We need the front wheel round which a sprayer's rubber track returns. It is 200 mm in diameter and runs on the track's inner face, between two rows of guide horns. The gap between the horns is 28 mm, and they reach 24 in from the tread. The wheel turns at about 104 r/min on two sealed 6205-2RS bearings, 25 × 52 × 15, whose outer faces lie 20 each side of the wheel's middle. The fork's arms stand 32 each side.

In full reverse the track presses on it with 5 kN plus its set tension, and a step in the ground adds knocks of 4.2 kN. It works in mud and grit, with 600 made a year.

The tread has to fit between the horns and the hub has to hold two bearings, so the wheel is narrow outside and wide inside: 22 mm at the tread, which leaves 3 mm to each row of horns, and 50 at the hub, which leaves 7 to each fork arm. A 10 mm web joins them. Such a section suits a sand casting, and ductile iron takes the knocks.

The casting parts at the middle of the web, with 1.9 degrees of draft on the hub. Five holes of 34 mm take 0.3 kg out of the web.

Both bearings share one bore, against a lip of 46 mm on one side and a circlip on the other. Everything is then turned from one side, in one set-up with the tread, so the wheel runs true. The 68 mm hub keeps 6 mm of iron behind the circlip's groove. The rim is 12 mm deep, with chamfered edges that lead the horns in.

The part in build123d (millimetres):

```python
"""Idler. Runs between the horns. Cast with its parting at z = 0."""

import math
from build123d import *

B6205 = (25, 52, 15)
TIGHT = 0.01
IRON_SEAT = B6205[1] - TIGHT
PAIR = 20  # half the width over a pair of bearings
LIP_D = 46
SEAT_CHAMFER = 0.6
CLIP_52 = (55, 2.15)
IDLER_D = 200
IDLER_W, IDLER_TREAD, IDLER_RIM, IDLER_WEB, IDLER_HUB, IDLER_HOLES = 50, 22, 12, 10, 68, (5, 61, 34)  # holes: count, radius, size
CUT = Mode.SUBTRACT


def tan(degrees):
    return math.tan(math.radians(degrees))


def turned(*points, mode=Mode.ADD):
    """Revolves a half section of (radius, z) about Z; a third number rounds that corner."""
    with BuildSketch(Plane.XZ) as section:
        outline(*points)
    revolve(section.sketch, Axis.Z, mode=mode)


def outline(*points, mode=Mode.ADD):
    """A polygon in the open sketch; a third number rounds that corner."""
    face = Face(Wire.make_polygon([(p[0], p[1], 0) for p in points]))
    for p in points:
        if len(p) > 2:
            face = face.fillet_2d(p[2], [face.vertices().sort_by_distance((p[0], p[1], 0))[0]])
    add(face if face.normal_at().Z > 0 else -face, mode=mode)


def paired_seat(half):
    """The seat of two 6205 bearings between a lip and a circlip"""
    r, (groove, width) = IRON_SEAT / 2, CLIP_52
    turned((0, -half), (LIP_D / 2, -half), (LIP_D / 2, -PAIR), (r, -PAIR), (r, PAIR), (groove / 2, PAIR), (groove / 2, PAIR + width),
           (r, PAIR + width), (r, half - SEAT_CHAMFER), (r + SEAT_CHAMFER, half), (0, half), mode=CUT)


r, hub, half = IDLER_D / 2, IDLER_HUB / 2, IDLER_W / 2
side = [(hub - half * tan(1.5), half), (hub, IDLER_WEB / 2, 4), (r - IDLER_RIM - 2, IDLER_WEB / 2, 4), (r - IDLER_RIM, IDLER_TREAD / 2), (r - 2, IDLER_TREAD / 2), (r, IDLER_TREAD / 2 - 2)]
count, radius, d = IDLER_HOLES
with BuildPart() as idler:
    turned((0, half), *side, *[(p[0], -p[1], *p[2:]) for p in side[::-1]], (0, -half))
    with PolarLocations(radius, count):
        turned((0, -half), (d / 2 + 1, -half), (d / 2, 0), (d / 2 + 1, half), (0, half), mode=CUT)
    paired_seat(half)

result = idler.part
```
